On each flank of a four-wheeled robot this part seats a long 50 × 30 mm beam, lying flat, against the hull, and screens the upper gap between the two tyres from outside. Taking the hull's outer face, the middle of the wheelbase and the beam's underside as zero, the beam lies 5 to 55 mm out, three M6 bolts cross into it at −100, 0 and +100 mm along and 13 mm up, each in a metal sleeve, 12 mm across and 5 mm long, that takes the clamping force, and fender tops lie 4 mm down, beyond 45 mm either side of the middle and out to 60 mm. The tyres are 196 mm across, with axes 131 mm either side and 124 mm down, and reach 58 mm out; the beam presses down with up to 250 N in rain and mud, and four are needed a year.

Seat, spacer and screen lie in three planes, which in sheet metal would mean several bent pieces. Sintered PA12 makes them one piece with no tooling, and it stands mud and knocks.

- **Saddle:** a 4.6 mm upright against the hull stands 0.4 mm clear of the beam, and a 4 mm shelf fills the space under the beam exactly. An outer lip leaves the beam 0.5 mm of play. Spread over 224 × 50 mm, 250 N is about 0.02 MPa.
- **Bolt holes:** 12.4 mm, so the sleeves pass freely. The nylon mustn't be clamped, which would let the bolts slacken as it creeps. Sintering can add some 0.3 mm, so an upright as thick as the sleeves are long, 5 mm, could stand 0.3 mm proud of them and take the clamping force. At 4.6 mm it grows to 4.9 mm and still stays 0.1 mm short of them.
- **Screen:** a 5 mm triangular plate, from 61 mm out. It clears the fender's edge by 1 mm and the tyres by 3.
- **Strut:** an 8 mm web joins screen and hull side in the middle, where the fenders leave a gap and the tyres are farthest away.

The part in FreeCAD (millimetres):

```python
"""Side bracket.

x runs along the robot from the middle of the wheelbase, y outward from its centre line, z up from the ground.
The brief's zero, at the hull's outer face and the beam's underside, is y = 155, z = 222.
"""

import FreeCAD as App
import Part
from FreeCAD import Vector

HULL_Y = 155
HULL_TOP = 245
FENDER_Z = 218
FENDER_Y = 215
BEAM_Y = 185
BEAM_Z = 237
BEAM_W = 50
BEAM_H = 30
BEAM_SCREWS_X = (-100, 0, 100)
BEAM_SCREW_Z = 235
BRACKET_X, BRACKET_TOP, BRACKET_KNEE, BRACKET_TIP, BRACKET_T, BRACKET_WEB = 117, 228, 208, 143, 5, 8
SLEEVE_D = 12  # keeps the beams' screws from bearing on the nylon


def pad(points, direction):
    wire = Part.makePolygon(points + points[:1])
    return Part.Face(wire).extrude(direction)


skirt, seat = FENDER_Y + 1, BEAM_Z - BEAM_H / 2
face = BEAM_Y - BEAM_W / 2 - 0.4  # the upright stays thinner than the sleeves are long, even if sintered thick

plate = pad([Vector(x, skirt, z) for x, z in [
    (0, BRACKET_TIP), (-BRACKET_X + 10, BRACKET_KNEE), (-BRACKET_X, BRACKET_TOP),
    (BRACKET_X, BRACKET_TOP), (BRACKET_X - 10, BRACKET_KNEE)]], Vector(0, BRACKET_T, 0))
tip = [e for e in plate.Edges if e.BoundBox.ZMax < BRACKET_TIP + 1]
plate = plate.makeFillet(4, tip)

shelf = pad([Vector(5 - BRACKET_X, y, z) for y, z in [
    (HULL_Y, FENDER_Z), (skirt, FENDER_Z), (skirt, BRACKET_TOP), (BEAM_Y + BEAM_W / 2 + 0.5, BRACKET_TOP),
    (BEAM_Y + BEAM_W / 2 + 0.5, seat), (face, seat), (face, HULL_TOP), (HULL_Y, HULL_TOP)]],
    Vector(2 * (BRACKET_X - 5), 0, 0))

# strut between the wheels
strut = Part.makeBox(BRACKET_WEB, skirt - HULL_Y, FENDER_Z - BRACKET_TIP - 7,
                     Vector(-BRACKET_WEB / 2, HULL_Y, BRACKET_TIP + 7))

holes = [Part.makeCylinder((SLEEVE_D + 0.4) / 2, BEAM_Y - HULL_Y, Vector(x, HULL_Y, BEAM_SCREW_Z), Vector(0, 1, 0))
         for x in BEAM_SCREWS_X]

result = plate.multiFuse([shelf, strut]).removeSplitter().cut(holes)
Part.show(result)
```
